When a small helicopter stands on the ground, the weight of its rotor, mast and gears, about 1.5 kg, must rest on the mast's top bearing; this part passes it on. It sits on a hardened 12 mm mast, finished to 11.97 mm, that turns at 1,500 rpm. Measured from the bearing's upper face, the inner ring reaches out to 15.6 mm diameter, and everything beyond it stands still. A control ring slides and tilts above, and comes down to 10.5 mm over that face, so keep within 28 mm diameter. A 3 g landing gives 45 N downward. The position is set once, at assembly, after the mast is in place. We build 25 a year.

This is a stop ring that must touch only the turning half of the bearing. I turn it from 6061 bar and anodise it. It is 21 mm across and 8.5 mm tall, which leaves 2 mm under the control ring at its lowest.

A nose 15 mm across and 1 mm high bears on the inner ring. The wider body therefore clears the outer ring by 1 mm.

Two M4 set screws grip the mast, so it needs no groove or hole, and the collar can be pushed down on the bearing before it is locked. At 1 N m each screw presses with about 1 / (0.2 × 0.004) = 1,250 N. With a friction of 0.15 the pair holds some 375 N against the 45 N of a hard landing.

The screws face each other, which keeps the ring in balance. The 4.5 mm wall holds a 4 mm long screw by more than five turns of thread.

The model, in CadQuery:

```python
"""Mast collar."""

import cadquery as cq

MAST_D = 12
MAST_COLLAR = [(MAST_D / 2, 0), (7.5, 0), (7.5, 1), (10, 1), (10.5, 1.5), (10.5, 8), (10, 8.5), (MAST_D / 2, 8.5)]
TAP_D = 4
TAP_Z = 4.7

# half section (radius, z) revolved about Z
collar = cq.Workplane("XZ").polyline(MAST_COLLAR).close().revolve(360, (0, 0), (0, 1))

# tapped holes on both sides, through to the mast bore
taps = cq.Workplane("YZ", origin=(0, 0, TAP_Z)).circle(TAP_D / 2).extrude(15, both=True)

result = collar.cut(taps)
```
